A pair of ball bearings is held in a 34.99 mm bore between a shoulder and a circlip, DIN 472 35 × 1.5. From the groove's outer wall, the bearing's outer ring starts at about 2.0 mm, so some 0.5 mm stays open behind the circlip. This part fills that gap and leaves the outer rings no play. The bearing's outer ring is 35 mm in diameter and its face reaches inward to 31.4 mm; the inner ring, 22.8 mm across, turns at a different speed and must not be touched. Gear thrust acts toward the shoulder, away from this part. It runs in grease at 3,055 rpm. 1,500 are needed a year.

The open gap varies with the tolerances of two bearings, a spacer and a groove, so no fixed thickness closes it in every unit. A flat ring, chosen after measuring, does. Nominal is 0.5 mm.

Its outside is 34.8 mm, which drops into the 34.99 mm bore and keeps the ring central by itself. The 30 mm hole gives a 2.4 mm wide band that covers nearly the whole face of the outer ring, and stays 3.6 mm clear of the inner ring all round.

With the gear thrust going the other way, the ring only has to fill the space, so soft DC01 strip is enough. It is laser-cut, because the same outline is needed in several thicknesses.

CAD program (build123d, mm):

```python
"""Circlip shim."""

from build123d import *

SHIM = 0.5  # nominal; chosen from 0.2 to 0.9 to leave the bearings' outer rings no play
CLEARANCE = {5: 5.5, 6: 6.6, 8: 9, 12: 13.5}
CIRCLIP_SHIM = (34.8, 29.7)


def above(z):
    return Plane.XY.offset(z)


def holes(plane, points, d, depth):
    with Locations(*[plane.location * Pos(p) for p in points]):
        Cylinder(d / 2, depth, align=(Align.CENTER, Align.CENTER, Align.MAX), mode=Mode.SUBTRACT)


def shim(size, pilot_d, screws=(), screw=None):
    """size: a diameter, or the length and width of an oblong."""
    with BuildPart() as leaf:
        with BuildSketch():
            SlotOverall(*size) if isinstance(size, tuple) else Circle(size / 2)
            Circle(pilot_d / 2 + 0.15, mode=Mode.SUBTRACT)
        extrude(amount=SHIM)
        if screws:
            holes(above(SHIM), screws, CLEARANCE[screw], SHIM)
    return leaf.part


result = shim(*CIRCLIP_SHIM)
```
